- Holds a receiver's wire aerial upright at the tail of a quadcopter, clear of metal.
- Datum: the aerial's axis where it passes the top deck's upper face; x to the nose.
- The aerial is 1 mm thick and comes up from below, just behind the deck's edge, which lies at x = 2. Its last 31 mm must stand free above the mast.
- Deck: flat, 2.5 mm thick. It has an M3 screw hole at x = 22 and an upright pin, 3 mm across and 1.5 mm high, at x = 12.
- Steel rods nearby rise up to 52 mm above the deck; the aerial's free end belongs above them.
- Total height, with the aerial, under 135 mm.
- Sees light knocks when the craft tips over on grass.
- 5 needed a year.

The free end of the aerial has to start above 52 mm, so the mast is 66 mm high. With 31 mm of aerial on top it stays well under 135 mm.

It is a tube of 10 mm with a 5 mm bore, wide enough to thread a 1 mm wire by hand. The axis lies behind the deck, so a 3 mm base, 20 mm wide, reaches forward over the plate to x = 33. One M3 screw holds it. A blind hole 3.4 mm across and 1.8 mm deep drops over the deck's pin and stops the mast from turning.

I print it in PETG, solid and standing on its base, which needs no supports and leaves the bore round. The price is that the layers lie across the mast, its weak direction in a knock. A 1 mm fillet at the root eases that corner, and the tip is rounded by the same amount. A replacement is a small print and one screw.

The part in FreeCAD (millimetres):

```python
"""Antenna mast."""

import FreeCAD as App
import Part
from FreeCAD import Vector

M3_HOLE = 3.4
MAST_X, MAST_D, MAST_BORE, MAST_H = -92, 10, 5, 66
MAST_BASE_END, MAST_BASE_WIDTH, MAST_BASE_T, MAST_SCREW_X = -59, 20, 3, -70
MAST_PIN_X, MAST_PIN_D, MAST_PIN_H = -80, 3, 1.5

r = MAST_BASE_WIDTH / 2
length = MAST_BASE_END - MAST_X
outline = Part.Wire([
    Part.Arc(Vector(0, r, 0), Vector(-r, 0, 0), Vector(0, -r, 0)).toShape(),
    Part.LineSegment(Vector(0, -r, 0), Vector(length, -r, 0)).toShape(),
    Part.LineSegment(Vector(length, -r, 0), Vector(length, r, 0)).toShape(),
    Part.LineSegment(Vector(length, r, 0), Vector(0, r, 0)).toShape(),
])
mast = Part.Face(outline).extrude(Vector(0, 0, MAST_BASE_T))
mast = mast.fuse(Part.makeCylinder(MAST_D / 2, MAST_H)).removeSplitter()
mast = mast.makeFillet(1, [e for e in mast.Edges
                           if isinstance(e.Curve, Part.Circle) and abs(e.Curve.Radius - MAST_D / 2) < 0.01])

mast = mast.cut(Part.makeCylinder(MAST_BORE / 2, MAST_H + 2, Vector(0, 0, -1)))
mast = mast.cut(Part.makeCylinder(M3_HOLE / 2, MAST_BASE_T + 2, Vector(MAST_SCREW_X - MAST_X, 0, -1)))
mast = mast.cut(Part.makeCylinder((MAST_PIN_D + 0.4) / 2, MAST_PIN_H + 0.3, Vector(MAST_PIN_X - MAST_X, 0, 0)))

result = mast
Part.show(result)
```
